- Anchors one pin hinge in the fixed part of a drone's wing, tailplane or fin.
- Datum: the hinge axis, 10 above the surface's flat outer face.
- Hinge shank: 4.4 diameter, pointing forward from the axis, 20 long, glued in.
- A 2 mm web stands behind the block; its front face lies 2.6 ahead of the axis.
- The flat skin, glass cloth on each side of 1 mm of PMI foam, is 1.2 thick, so its inner face lies 8.8 below the axis.
- Pull or push along the shank: up to 65 N, when a servo stalls.
- Sixteen per aircraft, 2,400 a year, all to be alike. The shop has no moulding machines.

Thin skin and web cannot hold a glued shank, so the block gives it length and a foot. It is printed in PA12: without moulding machines, a small piece that packs tightly in the powder bed is the simplest way to 2,400 a year.

The section is a round head of 8 mm on a straight foot of the same width. The foot ends 8.7 mm below the axis, which leaves a 0.1 mm glue line on the skin. The block is 17.4 mm long, from the web to the shank's tip.

The through bore is 4.8 mm, with 1.6 mm of wall. A powder-bed bore can come out 0.2 mm too small: one of 4.5 mm, with only 0.1 mm of play, would refuse many shanks until it was drilled. At 4.8 mm at least 0.2 mm of play is left, so the shank goes in as the block is printed, and the epoxy fills some 0.2 mm all round it. The foot alone gives 8 × 17.4 = 139 mm² of bond, so 65 N makes 0.5 MPa of shear. The force acts 8.7 mm above the foot and tilts the block too: 65 × 8.7 = 566 N mm on 8 × 17.4² / 6 = 404 mm³ makes 1.4 MPa of peel at the foot's ends. Epoxy on roughened nylon bears several MPa, but the skin's foam is weaker: at 50 kg/m³ it bears about 1.9 MPa in tension and 0.8 MPa in shear, so the foot alone has little to spare. The joint to the web holds the foot's rear end, and the block can only tilt about that end: 566 N mm on 8 × 17.4² / 3 = 807 mm³ makes 0.7 MPa at the front end. The web's joint then takes 49 N on 77 mm², or 0.6 MPa. Both joints are needed, and the foam must be no lighter. The block has no left or right hand.

The part in OpenSCAD (millimetres):

```openscad
// Hinge block. Bonded ahead of the web and on the lower shell.

$fn = 96;

BOND = 0.1;  // glue line
SEAT = 0.4;  // play of a shank that is bonded in a printed hole
RIB = 2;
SKIN = 1.2;
LINING = SKIN + BOND;  // ribs and fittings begin so far under the outer face
HINGE_Z = 10;  // hinge axes over the flat face
HINGE_GAP = 0.6;  // half of the gap
HINGE_D = 4.4;
HINGE_L = 20;
HINGE_BOSS = 8;

module profile() {
    difference() {
        union() {
            circle(d = HINGE_BOSS);
            translate([-HINGE_BOSS / 2, -(HINGE_Z - LINING)])
                square([HINGE_BOSS, HINGE_Z - LINING]);
        }
        circle(d = HINGE_D + SEAT);
    }
}

module anchor() {
    translate([0, -(HINGE_GAP + RIB), 0])
        rotate([90, 0, 0])
            linear_extrude(height = HINGE_L - RIB - HINGE_GAP)
                profile();
}

anchor();
```
